This piece closes the loading end of a vacuum furnace tube and comes off at each run; it joins the tube's KF40 flange to a KF25 vacuum valve on the same axis, whose centring ring has a 24 mm bore and whose clamp has a 32 mm bore and reaches 6 mm behind the joint face. Between the two joints it carries a pressure gauge on top and a relief valve at the rear, each with a G1/4 thread 10 mm long over a seal 20.6 mm across and 2 mm thick, and below them an 8 x 1 mm exhaust pipe that stays on for good. A rod loop, 31 mm inside and 39 mm outside, lies in the KF40 ring and must not enter the closure; pressure runs from 0.1 mbar to 0.3 bar gauge, the seals see an estimated 150 °C at most, and the yearly need is 60.

Five connections meet here, so I make one solid body of 304: turned for the two KF faces and the bore, then milled for three side ports.

The body is 44 mm across and 80 mm long. Its ports lie 40 mm from either face, on flats 19 mm from the axis. Each flat is 22.2 mm wide, enough for the 20.6 mm seal.

The bore is 20 mm, which leaves 9 mm of wall under a flat. A fitting's thread enters 8 mm, after its 2 mm seal, and stays out of the passage; a 24 mm bore, to match the valve's ring, would leave 7 mm and let it stick out. The small bore also leaves a floor behind the KF40 recess that stops the loop.

At 60 mm the body steps down to a 28 mm neck, as the KF25 clamp could not close round 44 mm. The exhaust pipe is welded into a socket 8 mm wide and 7 mm deep, with a 6 mm hole behind it.

The model, in FreeCAD:

```python
"""Closure. Joins the tube to the vacuum valve; gauge, relief and exhaust ports on three flats."""

from math import radians, tan

import FreeCAD as App
import Part
from FreeCAD import Vector

QUARTER_D = 13.157
CLOSURE_L = 80
CLOSURE_D = 44
KF = {40: (55, 41.2, 47, 70), 25: (40, 26.2, 32, 55)}  # ISO 2861: rim, recess; the clamp's bore and outside
CLOSURE_BORE, CLOSURE_NECK, CLOSURE_SHOULDER = 20, 28, CLOSURE_L - 20
PORT_AT = 40
PORT_FLAT = 19
PORT_W = 28
PIPE_D = 8
PIPE_WALL = 1
TAIL_SOCKET = 7
PIPE_BORE = PIPE_D - 2 * PIPE_WALL


def profile(*points):
    """Half section (r, z) of a round piece."""
    corners = [Vector(r, 0, z) for r, z in points]
    return Part.Face(Part.makePolygon(corners + corners[:1]))


def kf_face(size, bore, neck, z=0, way=1):
    """Half section of a KF flange from its bore round to its neck: the face at z, the back toward way."""
    rim, recess = KF[size][0] / 2, KF[size][1] / 2
    points = [(bore / 2, 2.5), (recess, 2.5), (recess, 0), (rim, 0), (rim, 3), (neck / 2, 3 + (rim - neck / 2) * tan(radians(15)))]
    return [(r, z + way * depth) for r, depth in points]


CLOSURE_INLET = kf_face(40, CLOSURE_BORE, CLOSURE_D)  # KF40 flange
CLOSURE_OUTLET = kf_face(25, CLOSURE_BORE, CLOSURE_NECK, CLOSURE_L, -1)  # KF25 flange

closure = profile(
    *CLOSURE_INLET, (CLOSURE_D / 2, CLOSURE_SHOULDER), (CLOSURE_NECK / 2, CLOSURE_SHOULDER), *reversed(CLOSURE_OUTLET)
).revolve(Vector(0, 0, 0), Vector(0, 0, 1), 360)

top, back, bottom = Vector(1, 0, 0), Vector(0, -1, 0), Vector(-1, 0, 0)
axis_point = Vector(0, 0, PORT_AT)

flat = Part.makeBox(CLOSURE_D, CLOSURE_D, PORT_W, Vector(PORT_FLAT, -CLOSURE_D / 2, PORT_AT - PORT_W / 2))
for angle in (0, -90, 180):
    closure = closure.cut(flat.rotated(Vector(0, 0, 0), Vector(0, 0, 1), angle))

for way in (top, back):
    closure = closure.cut(Part.makeCylinder(QUARTER_D / 2, PORT_FLAT, axis_point, way))  # G1/4

closure = closure.cut(Part.makeCylinder(PIPE_BORE / 2, PORT_FLAT, axis_point, bottom))
socket_floor = axis_point + bottom * (PORT_FLAT - TAIL_SOCKET)
closure = closure.cut(Part.makeCylinder(PIPE_D / 2, TAIL_SOCKET, socket_floor, bottom))

result = closure.removeSplitter()
Part.show(result)
```
